- A tracked robot leans on two front legs, joined by a cross tube. This part connects one end of the tube to a leg.
- Datum: the leg's inner face, on the tube's axis.
- Tube: 6061, 72 mm outside, 3 mm wall; it ends 14 mm from the datum.
- Leg: 15 mm plate with four 9 mm holes on a 44 mm circle, at 45° to the leg's axes, for M8 × 30 button screws from outside.
- Load from tube to leg, with the robot tipped onto its legs: 2.0 kN across the axis, 80 N m about it and, if the leg is stiff, about 150 N m of bending.
- The leg must come off for repair. The tube is anodised last.
- Mud and water.
- 200 a year.

The leg must unscrew but the tube need not, so the plug is welded to the tube and tapped for the leg. 6061 matches the tube for welding and anodising, and a round part with a bore is plain turning.

A collar 14 mm long fills the gap to the leg. Behind it a spigot, 65.7 mm across and 4 mm long, centres the plug in the tube's 66 mm bore. The collar is 74 mm across; its 1 mm chamfer brings it down to the tube's 72 mm at the joint, where the weld runs.

Four M8 threads go right through the 18 mm, and the screws use 15. The torque puts 80 / (4 × 0.022) = 910 N on each, and the cross load 500 N more; bending pulls two of them with 2.4 kN each. All this is modest for M8.

The 30 mm bore saves weight and leaves 3 mm beside each thread. It also keeps the tube open, so that anodising acid can be rinsed out.

CAD program (build123d, mm):

```python
"""Cross tube plug."""

from math import cos, radians, sin
from build123d import *

TUBE_D = 72
COLLAR_L = 14
CUT = Mode.SUBTRACT


def polar(r, angle):
    return r * cos(radians(angle)), r * sin(radians(angle))


def circle_of(pcd, count, start=0):
    return [polar(pcd / 2, start + 360 * k / count) for k in range(count)]


def facing(axis, at):
    """A plane at that coordinate, looking along the axis; points on it keep the two other coordinates in their order."""
    k = "XYZ".index(axis[1])
    normal = [(1 if axis[0] == "+" else -1) * (i == k) for i in range(3)]
    return lambda u, v: Plane([u, v][:k] + [at] + [u, v][k:], z_dir=normal).location


def outline(points, plane=Plane.XY):
    """A closed sketch through the points; a third number rounds that corner."""
    with BuildSketch() as sketch:
        with BuildLine():
            Polyline(*[p[:2] for p in points], close=True)
        make_face()
        for p in points:
            if len(p) > 2:
                fillet(sketch.vertices().sort_by_distance(p[:2])[0], p[2])
    return plane * sketch.sketch


def profile(*points):
    """Half a turned section from (diameter, z); a third number chamfers that corner."""
    corners, out = [Vector(p[0] / 2, p[1]) for p in points], []
    for k, p in enumerate(corners):
        near = (corners[k - 1], corners[(k + 1) % len(corners)])
        out += [p + (q - p).normalized() * points[k][2] for q in near] if len(points[k]) > 2 else [p]
    return list(dict.fromkeys((round(p.X, 4), round(p.Y, 4)) for p in out))


def turn(section, mode=Mode.ADD):
    revolve(outline(section, Plane.XZ), Axis.Z, mode=mode)


def sink(face, points, *steps, mode=CUT):
    """A round hole of (diameter, depth) steps at each point of a face."""
    section = profile((0, 0), *[(p[0], -p[1], *p[2:]) for p in steps], *([(0, -steps[-1][1])] if steps[-1][0] else []))
    tool = Solid.revolve(outline(section, Plane.XZ).face(), 360, Axis.Z)
    add([face(*p) * tool for p in points], mode=mode)


def drill(face, points, d, depth):
    sink(face, points, (d, 0), (d, depth))


TUBE_BOLTS = circle_of(44, 4, 45)
TUBE_PLUG = profile((30, 0, 0.5), (TUBE_D + 2, 0, 1), (TUBE_D + 2, COLLAR_L, 1), (TUBE_D - 6.3, COLLAR_L), (TUBE_D - 6.3, COLLAR_L + 4, 1), (30, COLLAR_L + 4, 0.5))

with BuildPart() as part:
    turn(TUBE_PLUG)
    drill(facing("-Z", 0), TUBE_BOLTS, 8, COLLAR_L + 4)

result = part.part
```
